- Holds the left side of a tilting camera in the nose of a quadcopter, and joins the top and bottom plates there.
- Datum: the tilt axis on the centreline; x outboard, y aft, z up, mm.
- Camera: side face at x = 9.5, body 19 high and 11 deep, M2 thread 3.5 deep on the axis.
- Top plate's underside at z = 14.8, M3 screw at (13, -5). Bottom plate's upper face at z = -23.85, M3 screws at (13, -9) and (13, 7). The screws reach up to 5.5 mm in.
- The left front arm, folded forward, lies outboard of the cheek from z = -23.85 to -15.85. Its near edge is at x = 16.2 where y = 11.5, and runs further outboard toward the nose. The cheek mustn't touch it.
- The camera tilts by hand from level to at least 35° up, must stay as set, and mustn't swing beyond level.
- It takes hard knocks in a crash.
- 1,000 a year.

Because of the knocks in a crash, I mill the cheek from aluminium 7075-T6, which yields at nearly twice the stress of 6061. It is a 5 mm plate, just thick enough for M3 threads in its edges with 1 mm of wall on each side. The threads are 6.5 mm deep.

A boss stands 1 mm in from the plate and meets the camera at x = 9.5. The M2 screw is both pivot and clamp. Its head and a spring washer sit in a 4.8 mm counterbore that leaves 2.5 mm of metal to squeeze, so an M2 × 6 reaches 3 mm into the camera.

Behind the camera a ledge reaches 1.2 mm inward past its side face. The ledge's upright face stops the body at level and its sloping face at 40° up. Two windows lighten the plate and leave struts between the screws and the pivot.

The part in CadQuery (millimetres):

```python
"""Left cheek."""

from math import radians, tan
import cadquery as cq

PLATE_T, ARM_T = 2.5, 8
ARM_PLAY = 0.15  # an arm's play between the bottom plate and the plate next above it
POST_H = 28
BUTTON_H = 1.65
M3 = 3
M3_CORE = 2.5
Z_BOTTOM = BUTTON_H
Z_ARM = Z_BOTTOM + PLATE_T
ARM_TOP = Z_ARM + ARM_T
Z_MIDDLE = ARM_TOP + ARM_PLAY
Z_DECK = Z_MIDDLE + PLATE_T
Z_TOP = Z_DECK + POST_H
CAMERA_Z = 28
TILT_RANGE = 40
CAMERA_W = 19
CAMERA_BACK = 5.5
CHEEK_X, CHEEK_T, STOP_X, CHEEK_SEAT_X = 13, 5, 8.3, 12
CHEEK_TOP, CHEEK_FOOT = Z_TOP - CAMERA_Z, Z_ARM - CAMERA_Z
CHEEK_EDGE = [(3, CHEEK_TOP, 2), (-9, CHEEK_TOP, 2), (-15, 11, 2), (-18, 5.5, 2), (-25, -14, 3),
              (-13, CHEEK_FOOT, 2), (11.5, CHEEK_FOOT, 2), (11.5, 5, 5)]  # side view
CHEEK_TOE = -20.5  # ahead of this, only the inner half of the cheek goes on
CHEEK_WINDOWS = [[(-10, 9.5, 2), (-15, 3.5, 4), (-17.3, -5, 4), (-17.3, -13, 2), (-7.5, -4, 2)],
                 [(-13, -13.5, 2), (7, -13.5, 2), (-3.5, -5.7, 2)]]
STOP_BACK, STOP_FOOT = 9.5, -7.5  # a ledge behind the camera ends its tilt both ways
CHEEK_TOP_HOLE, CHEEK_FOOT_HOLES, CHEEK_THREAD, CHEEK_DRILL = -5, (-9, 7), 6.5, 8
M2_CLEAR = 2.2
M2_HEAD_HOLE = 4.8


def rounded(corners):
    """A closed outline through corners (x, y, radius)."""
    points = [c[:2] for c in corners]
    sketch = cq.Sketch().polygon(points + points[:1])
    for x, y, radius in corners:
        if radius:
            sketch.vertices(cq.selectors.NearestToPointSelector((x, y, 0))).fillet(radius).reset()
    return sketch


def side_plate(x, thickness, *outlines):
    """Outlines in side view, extruded outwards from x."""
    return (
        cq.Workplane("YZ", origin=(x, 0, 0))
        .placeSketch(*[rounded(outline) for outline in outlines])
        .extrude(thickness)
    )


def drill_point(diameter):
    return diameter / 2 / tan(radians(59))


def blind_m3(thread, drill):
    """A blind M3 hole that runs down from z = 0."""
    return (
        cq.Workplane("XZ")
        .polyline([(0, 0), (M3 / 2, 0), (M3 / 2, -thread), (M3_CORE / 2, -thread),
                   (M3_CORE / 2, -drill), (0, -drill - drill_point(M3_CORE))])
        .close()
        .revolve(360, (0, 0, 0), (0, 1, 0))
    )


inner = CHEEK_X - CHEEK_T / 2
apex = -CAMERA_BACK * tan(radians(TILT_RANGE / 2))
crest = apex + (STOP_BACK - CAMERA_BACK) / tan(radians(TILT_RANGE))
stop = [(CAMERA_BACK, apex, 0), (CAMERA_BACK, STOP_FOOT, 0), (STOP_BACK, STOP_FOOT, 0), (STOP_BACK, crest, 0)]
boss = [(-4, -3, 3), *stop[1:], (-4, 4.5, 3)]

toe = cq.Workplane(origin=(CHEEK_X, CHEEK_TOE - CHEEK_T, CHEEK_FOOT)).box(
    CHEEK_T, CHEEK_T, CHEEK_TOP - CHEEK_FOOT, centered=False
)
part = (
    side_plate(inner, CHEEK_T, CHEEK_EDGE)
    .cut(side_plate(inner, CHEEK_T, *CHEEK_WINDOWS))
    .cut(toe)
    .union(side_plate(CAMERA_W / 2, inner - CAMERA_W / 2, boss))
    .union(side_plate(STOP_X, CAMERA_W / 2 - STOP_X, stop))
)
part = (
    part.copyWorkplane(cq.Workplane("YZ", origin=(inner + CHEEK_T, 0, 0)))
    .cboreHole(M2_CLEAR, M2_HEAD_HOLE, inner + CHEEK_T - CHEEK_SEAT_X)
)

top_hole = blind_m3(CHEEK_THREAD, CHEEK_DRILL)
foot_hole = top_hole.rotate((0, 0, 0), (1, 0, 0), 180)
part = part.cut(top_hole.translate((CHEEK_X, CHEEK_TOP_HOLE, CHEEK_TOP)))
for y in CHEEK_FOOT_HOLES:
    part = part.cut(foot_hole.translate((CHEEK_X, y, CHEEK_FOOT)))

result = part
```
